We need 50 flanges a year to give the open top of a flat vacuum valve case a joint that can be undone for service. The case measures 560 × 131 mm outside and 534.6 × 112 mm inside, and a carriage that nearly fills it is lifted out through the flange. On top sits a 620 × 198 mm bonnet, 22 mm thick, sealed by a 425 × 5.3 mm O-ring and held by M12 × 40 screws: from the centre, two rows 85 mm to front and back, at 259 and 37 mm to the left and 37, 111, 185 and 259 mm to the right, and two screws at each end, 296 mm out and 37 mm either side of the middle; the joint holds 1e-9 mbar, is baked at 150 °C and is pressed together by 7.6 kN of atmosphere.

The joint must be flat after the case has been welded, so I mill this flange from 304L plate in two stages: the slot before welding, the top face, groove and threads after it.

The slot is 540.6 × 118 mm, 3 mm larger than the case's inside all round. The tops of the walls then form a ledge, and the seal weld lies on it inside the vacuum, clear of the carriage's way out.

The O-ring groove follows a 558 × 136 mm rectangle with 20 mm corners. That path is 1,354 mm long, against π × 430.3 = 1,352 mm for the ring. At 4.1 mm deep it squeezes the cord by 1.2 / 5.3 = 23%, and at 6.6 mm wide the cord fills 82% of it.

Past the bonnet the screws reach 40 − 22 = 18 mm into this flange, 1.5 diameters, so I make it 22 mm thick. The threads lie outside both the groove and the case walls, so they can go right through without touching the vacuum.

CAD program (build123d, mm):

```python
"""Top flange."""

from build123d import *

BOLT = 12
CASE_W = 560
GAP = 112
EDGE_T = 12.7
INNER_X = CASE_W / 2 - EDGE_T
TOP_L = 620
TOP_T = 22
TOP_CORNER = 11
SCREW_PITCH = 74
END_X = 296
TOP_W, ROW_Y, END_Y, LEDGE, SLOT_R = 198, 85, 37, 3, 5  # the walls' tops form a ledge for the seal weld
SEAL_L, SEAL_W, SEAL_R, SEAL_GROOVE, SEAL_GROOVE_H = 558, 136, 20, 6.6, 4.1
SLOT_L, SLOT_W = 2 * (INNER_X + LEDGE), GAP + 2 * LEDGE
ROW_X = [(i - 3.5) * SCREW_PITCH for i in (0, 3, 4, 5, 6, 7)]  # the actuator's foot takes two places
RIM_SCREWS = [(x, s * ROW_Y) for s in (-1, 1) for x in ROW_X] + [(x, s * END_Y) for s in (-1, 1) for x in (-END_X, END_X)]


def top_outline():
    with BuildSketch() as s:
        Rectangle(TOP_L, TOP_W)
        chamfer(s.vertices(), TOP_CORNER)
    return s.sketch


with BuildPart() as p:
    with BuildSketch():
        add(top_outline())
        RectangleRounded(SLOT_L, SLOT_W, SLOT_R, mode=Mode.SUBTRACT)
    extrude(amount=TOP_T)
    with BuildSketch(Plane.XY.offset(TOP_T)):
        RectangleRounded(SEAL_L + SEAL_GROOVE, SEAL_W + SEAL_GROOVE, SEAL_R + SEAL_GROOVE / 2)
        RectangleRounded(SEAL_L - SEAL_GROOVE, SEAL_W - SEAL_GROOVE, SEAL_R - SEAL_GROOVE / 2, mode=Mode.SUBTRACT)
    extrude(amount=-SEAL_GROOVE_H, mode=Mode.SUBTRACT)
    with Locations(RIM_SCREWS):
        Hole(BOLT / 2)

result = p.part
```
